Inside a sealed drive housing, one piece has to hold a gearmotor and its circuit board. Sizes are from the output shaft's axis and from the housing's sealing face, going inward. The housing's four screw bosses end at 3 mm, at (±25.5, 17.5) and (±21.6, -21.6), for 4.2 mm screws. The gearbox is Ø52 with four M4 holes on a 42 circle at 45°; its Ø23.9 centring boss is 3.8 high and must enter the housing's bearing bore. The gearmotor weighs 1.25 kg and reacts up to 5 N m. The board, 58 x 84, lies flat with its underside 34 above the axis and its holes at ±24.5 across, 16 and 72 in. The dry room is 67 wide at its mouth, from 33.5 below the axis to 52.5 above, with R20 corners and 1° of taper. Make 4,000 a year.

At 4,000 a year a flat blank with one bend needs no tool of its own, so I cut it by laser from 2 mm stainless sheet and fold it on a brake. Grade 304 will do in a dry room.

The upright face is 62 wide and sits between bosses and gearbox. Its middle hole is 24.3, so the centring boss passes through without touching and the housing's own bore lines up the shaft. At 5 N m the four gearbox screws carry 5,000 / (4 x 21) = 60 N each. The housing's screws lie outside the Ø52 body, where a driver reaches past the motor.

The tray folds back over the gearbox with 2 mm of air and runs to 86 mm. Four 4.2 holes take clinched standoffs for the board. Motor and board can thus be wired on the bench and go in together. The lower corners are rounded to follow the room.

The model, in CadQuery:

```python
"""Motor bracket. The origin is where the shaft's axis meets the sealing face; Y is up and Z points outward, so depths into the room are negative."""

import cadquery as cq

screw_clear = 4.5
room_h = 86
room_r = 20
room_up = 9.5
bracket_screws = [(25.5, 17.5), (-25.5, 17.5), (-21.6, -21.6), (21.6, -21.6)]
drive_bearing_d = 24
bracket_z, bracket_t, bracket_w, tray_y, tray_to = -3, 2, 62, 28, -86
gearbox_circle = 42
board_z = -49
board_holes = [(a * 24.5, y) for a in (1, -1) for y in (33, -23)]

z, t = bracket_z, bracket_t
bottom = room_up - room_h / 2 + 2.5

# Upright plate and tray, bent from one sheet
bracket = (
    cq.Workplane("YZ")
    .polyline([(bottom, z), (tray_y + t, z), (tray_y + t, tray_to), (tray_y, tray_to), (tray_y, z - t), (bottom, z - t)])
    .close()
    .extrude(bracket_w / 2, both=True)
)
bracket = bracket.edges("|Z and <Y").fillet(room_r - 2.5)
bracket = bracket.edges("|X and >Y and >Z").fillet(2 * t)
bracket = bracket.edges(cq.selectors.NearestToPointSelector((0, tray_y, z - t))).fillet(t)

# Drive bearing, bracket screws and gearbox screws
bracket = (
    bracket.faces(">Z")
    .workplane(origin=(0, 0, z))
    .hole(drive_bearing_d + 0.3)
    .pushPoints(bracket_screws)
    .hole(screw_clear)
    .polarArray(gearbox_circle / 2, 45, 360, 4)
    .hole(screw_clear)
)

# M3 clinch standoffs
bracket = (
    bracket.faces(">Y")
    .workplane(origin=(0, tray_y + t, board_z))
    .pushPoints(board_holes)
    .hole(4.2)
)

result = bracket
```
